On a roller conveyor an upright air cylinder raises this part to halt a carton for filling, and lowers it to let the carton go. It sits on the piston rod, whose M10 x 1.25 thread stands 15 mm above a lock nut. The nut's upper face lies 60 mm below the roller tops when drawn in and 10 mm below them when raised. The carton's front wall has to stop 10 mm from the rod's axis; on the other side the nearest roller's surface is 15.8 mm from that axis. If the rollers start too early, a full case pushes with about 40 N. The yearly need is 40.

A round pin needs no alignment when it is screwed onto a rod that can turn. The carton must stop 10 mm from the axis, which makes the diameter 20 mm and leaves 5.8 mm to the roller.

The length is 55 mm. Drawn in, the top lies 5 mm under the rollers; raised, it stands 45 mm above them.

At worst the case pushes at the very top: 40 N x 55 mm = 2.2 N m. Round the 10 mm thread the section modulus is 736 mm³, so the stress is 3 MPa. Aluminium 6061 is ample, and I turn the pin from rod of its finished diameter.

The thread is 18 mm deep for 15 mm of rod, so the pin seats on the lock nut and not on the bottom of the hole. A 2 mm chamfer at the top keeps a sharp edge off the card.

CAD program (CadQuery, mm):

```python
"""Stop pin."""

import cadquery as cq

LEAD_IN = 0.5
CYLINDER = {25: dict(thread=10, pitch=1.25, free=15)}  # ISO 6432 pattern; free: the thread beyond the lock nut's face
STOP_PIN = (20, 55)

d, long = STOP_PIN
bore = 25

c = CYLINDER[bore]
depth = c["free"] + 3
core = round(c["thread"] - c["pitch"] + 0.01, 1)
floor = depth + 3 * c["pitch"]  # a blind thread is drilled three pitches deeper

pad = (
    cq.Workplane("XZ")
    .polyline([
        (0, 0),
        (d / 2 - 0.5, 0),
        (d / 2, LEAD_IN),
        (d / 2, long - 2),
        (d / 2 - 2, long),
        (0, long),
    ])
    .close()
    .revolve(360, (0, 0), (0, 1))
)

tap = (
    cq.Workplane("XZ")
    .polyline([
        (0, 0),
        (c["thread"] / 2, 0),
        (c["thread"] / 2, depth),
        (core / 2, depth),
        (core / 2, floor),
        (0, floor + 0.3 * core),
    ])
    .close()
    .revolve(360, (0, 0), (0, 1))
)

result = pad.cut(tap)
```
